- Carries a toy robot's hand-posed arm in the torso: 200,000 a year, one piece for left and right.
- Datum: shoulder axis, x outward from the inner bearing's inboard face.
- Bearings: 20.3 mm bores at x 0 to 1.2 and about 5 to 7. The torso splits through the axis, so the shaft is laid in.
- A spring nose, R0.75 and 3 mm wide, presses from behind at x 3, about 12.5 mm from the axis. The arm must click every 10 degrees.
- A fixed rib behind the axis, 2 mm thick, spans x −4.2 to 0.5 from radius 11 mm outward. It must stop the arm 60 degrees below forward and, over the top, at 240.
- The arm begins at x 15.8. Its 5.5 mm boss faces inboard at x 31.6 and takes a 2.6 mm screw driven from inboard. It must fit one way only.
- The stop must bear 1.5 N m when a child forces the arm.

Bearing, detent, stop and arm joint all lie on one axis, so one ABS moulding can do the four jobs.

The tube is 20 mm across with 2 mm walls. Between the bearings stands a 26 mm flange, 3 mm thick, which keeps the shaft in the torso. Notches 0.45 mm deep at 10 degree pitch make it the ratchet.

Inboard of the inner bearing a lug 3 mm thick reaches radius 14 mm and meets the rib at both ends of the range. At 1.5 N m it presses with 1500 / 12.5 = 120 N on about 3 x 3 mm, or 13 MPa.

The flange would shut the mould's steel off from the lug's outer face. It is therefore open over the lug, where the spring never comes, and no slide is needed.

The arm sits on a 9 mm square stem. Its two lower corners are R3.5 and the upper ones R1, so it enters one way only. The screw's well runs down the middle.

CAD program (CadQuery, mm):

```python
"""Shoulder shaft. Tube with a ratchet flange, a lug that stops the arm either side of the thigh, and a keyed stem that the arm is screwed to.

Here x = 0 lies 28.6 mm outboard of the brief's datum; the arm points to -y, and z is up.
"""

import math
import cadquery as cq

WALL = 2.0
DRAFT = 1.0
RIB_DRAFT = 0.6
SHUT_OFF = 3
INNER = -1
BIG = dict(d=2.6, pilot=2.1, clear=2.8, boss=5.5, well=5.4)
WELL_FLOOR = 1.6
SOCKET_DEEP = 1.0
SHOULDER_X = 67
SHOULDER_DOWN = -60
SHAFT_R = 10
BARREL_INNER = -12.8
SHOULDER_RIB_X = 38.4
NOTCHES, NOTCH_R, NOTCH_DEEP, RATCHET_R, RATCHET = 36, 1, 0.45, 13, (-27.1, -24)
STEM = 9
STEM_END = 3
STOP_LONG, STOP_ROOT_R, STOP_R, STOP_GAP, STOP_THICK = 3, 11, 14, 0.7, 2
sin = lambda degrees: math.sin(math.radians(degrees))
cos = lambda degrees: math.cos(math.radians(degrees))
tan = lambda degrees: math.tan(math.radians(degrees))


def turned(section):
    """A section of (place along x, radius) revolved about the x axis."""
    return cq.Workplane("XY").polyline(section).close().revolve(360, (0, 0, 0), (1, 0, 0))


def peg(start, end, d, lean=0):
    """A round boss or hole, d across at start, narrowing by the draft angle."""
    return turned([(start, 0), (start, d / 2), (end, d / 2 - abs(end - start) * tan(lean)), (end, 0)])


def screw_way(meet, side, screw=BIG):
    """The socket for the boss and the clearance hole under a well."""
    r, mouth = screw["boss"] / 2 + 0.1, meet - side * (SOCKET_DEEP + 0.1)
    return turned([(mouth, 0), (mouth, r + 0.2), (mouth + side * 0.4, r), (meet, r),
                   (meet, screw["clear"] / 2), (meet + side * 2.5, screw["clear"] / 2), (meet + side * 2.5, 0)])


LUG_FACE = SHOULDER_RIB_X - STOP_GAP - SHOULDER_X
SHAFT_INNER_END = LUG_FACE - STOP_LONG


def stem_outline():
    """Square, with the lower corners rounded off, so that the shaft goes in only with its lug down."""
    return cq.Sketch().rect(STEM, STEM).vertices("<Y").fillet(3.5).reset().vertices(">Y").fillet(1).reset()


def lug_sector():
    """What the arm's range and the stop's rib leave of a full turn; the flanks flare into the tube."""
    spread, half = 90 + SHOULDER_DOWN, STOP_THICK / 2
    flank = [(STOP_R + 3, half), (STOP_ROOT_R - 0.5, half), (STOP_ROOT_R - 0.5 - half, 0)]
    right = [(out * sin(spread) - back * cos(spread), -out * cos(spread) - back * sin(spread)) for out, back in flank]
    left = [(-y, z) for y, z in reversed(right)]
    return cq.Sketch().polygon(right + [(0, 0)] + left + right[:1]).vertices(">>Y[1]").fillet(1.2).reset()


inner, outer = RATCHET

# The ratchet is open over the lug, where the leaf never comes, so that the mould's steel reaches the lug's face.
ratchet_gap = (
    cq.Workplane("YZ", origin=(LUG_FACE, 0, 0))
    .placeSketch(lug_sector())
    .extrude(outer - 0.1 - LUG_FACE, taper=-SHUT_OFF)
)

notches = (
    cq.Workplane("YZ", origin=(inner, 0, 0))
    .polarArray(RATCHET_R - NOTCH_DEEP + NOTCH_R, 180 / NOTCHES, 360, NOTCHES)
    .circle(NOTCH_R)
    .extrude(outer - inner - 0.1)
)
ratchet = (
    cq.Workplane("YZ", origin=(inner, 0, 0))
    .circle(RATCHET_R)
    .extrude(outer - inner - 0.1)
    .cut(notches)
)

stem = (
    cq.Workplane("YZ", origin=(BARREL_INNER, 0, 0))
    .placeSketch(stem_outline())
    .extrude(STEM_END + SOCKET_DEEP - BARREL_INNER, taper=RIB_DRAFT)
    .faces(">X")
    .edges()
    .fillet(0.4)
)

lug = (
    cq.Workplane(cq.Plane(origin=(LUG_FACE, 0, 0), xDir=(0, -1, 0), normal=(-1, 0, 0)))
    .placeSketch(lug_sector())
    .extrude(STOP_LONG, taper=RIB_DRAFT)
    .intersect(peg(LUG_FACE, SHAFT_INNER_END, 2 * STOP_R, RIB_DRAFT))
)

result = (
    ratchet
    .cut(ratchet_gap)
    .union(ratchet_gap.intersect(peg(outer - 0.1, LUG_FACE, 2 * SHAFT_R, -RIB_DRAFT)))
    .union(peg(inner, SHAFT_INNER_END, 2 * SHAFT_R, DRAFT))
    .union(peg(outer - 0.1, BARREL_INNER, 2 * SHAFT_R, DRAFT))
    .union(stem)
    .union(lug)
    .cut(peg(SHAFT_INNER_END, BARREL_INNER - WALL, 2 * (SHAFT_R - WALL), DRAFT))
    .cut(peg(STEM_END - WELL_FLOOR, BARREL_INNER - 3, BIG["well"], -RIB_DRAFT))
    .cut(screw_way(STEM_END, INNER))
)
```
